Two spring-loaded rubber valves let gas out of a scroll vacuum pump. This piece closes the room above each valve, guides it and limits its lift.

From the flat face that the piece sits on, down being negative:
- The room below is 19 mm across.
- The rubber pad is 14 mm across. Shut, its top is at −16; a stem, 5.2 mm thick at its root, rises from it to −6. It must lift 3 mm and stop without load on the stem's end.
- The spring is 12.5 mm outside and 11.3 inside. It stands on the pad and needs 16 mm of length when the valve is shut.
- An O-ring groove in the face runs from 26.8 to 31.6 mm diameter.
- Three M4 threads lie at radius 19.
- The second valve's centre is 50 mm away.
- Warm, moist gas at little over atmospheric pressure.
- 6,000 a year.

One turned piece can be lid, guide and stop. 6061-T6 is light, cuts quickly and is anodised against moisture.

A 10 mm stem reaches down to −13. The pad's top starts at −16, so it meets the stem's end after exactly 3 mm. A 5.5 mm bore in the stem guides the rubber stem with 0.3 mm of play. It is 11 mm deep and ends at −2, while the rubber reaches only −3 at full lift, so the pad's broad face takes the stop.

The spring sits round the outside of the stem with 0.65 mm to spare all round, and bears on the flat underside, which gives it its 16 mm.

The flange is 48 mm across and 4 mm thick. It covers the O-ring, leaves 2.75 mm of metal outside the 4.5 mm screw holes, and stays 2 mm from its twin.

CAD program (FreeCAD, mm):

```python
"""Valve cap."""

import FreeCAD as App
import Part
from FreeCAD import Vector
from math import cos, radians, sin


def polar(r, angles):
    return [(r * cos(radians(a)), r * sin(radians(a))) for a in angles]


VALVE_TOP = 60
VALVE_SEAT = 41
VALVE_LIFT = 3
PAD_T = 3
CAP_D = 48
CAP_T = 4
CAP_SCREWS = polar(19, (90, 210, 330))

guide = VALVE_SEAT + PAD_T + VALVE_LIFT - VALVE_TOP
part = Part.makeCylinder(CAP_D / 2, CAP_T)
part = part.fuse(Part.makeCylinder(5, -guide, Vector(0, 0, guide))).removeSplitter()

holes = [Part.makeCylinder(5.5 / 2, 11, Vector(0, 0, guide))]
holes += [Part.makeCylinder(4.5 / 2, CAP_T, Vector(x, y, 0)) for x, y in CAP_SCREWS]

result = part.cut(holes)
Part.show(result)
```
